The gimbal's pitch motor has an angle sensor on its back that now lies open at the bottom of a hole. Design a lid against dust and fingers.

The hole is 18 in diameter, with a 0.3 chamfer, through a 3.5 mm aluminium arm. Measured from the arm's outer face, the motor's own spigot fills the hole from 1.5 down. The sensor board, 15 across, stands a little out of the spigot; its back is 1.1 below the face. Four screw heads surround the hole in 4.3 counterbores on a 12.5 radius. They must stay reachable with the lid on.

The lid sits at the outermost side of the camera arm, where hands and case foam touch it. It carries no other load and comes off only for repair. We need 150 a year.

A round lid for a round hole is a quick turned part. 6061-T6 matches the arm and takes knocks at this exposed spot.

A 17.94 spigot enters the hole and is glued in. It is 1.4 long, so it ends 0.1 above the motor's spigot and the flange seats on the arm. Its inside is bored to 16, which clears the 15 mm board all round. The bore goes up to the level of the arm's face, so 1.1 mm stays free over the board's back.

The flange is 20 across. The counterbores begin at radius 10.35, so a driver still reaches all four screws. From a 0.4 rim the top rises as a shallow cone to a flat 1.4 high, which leaves only a low step for foam or a lead to catch on.

CAD program (OpenSCAD, mm):

```openscad
// Encoder cover.

$fn = 96;

cover_outside = [[8.7, -1.4], [8.97, -1.1], [8.97, 0], [10, 0], [10, 0.4], [5, 1.4]];
cover_hollow = 16;  // hollow over the sensor's board

profile = concat(
    [[0, 0], [cover_hollow / 2, 0], [cover_hollow / 2, cover_outside[0][1]]],
    cover_outside,
    [[0, cover_outside[len(cover_outside) - 1][1]]]
);

rotate_extrude()
    polygon(profile);
```
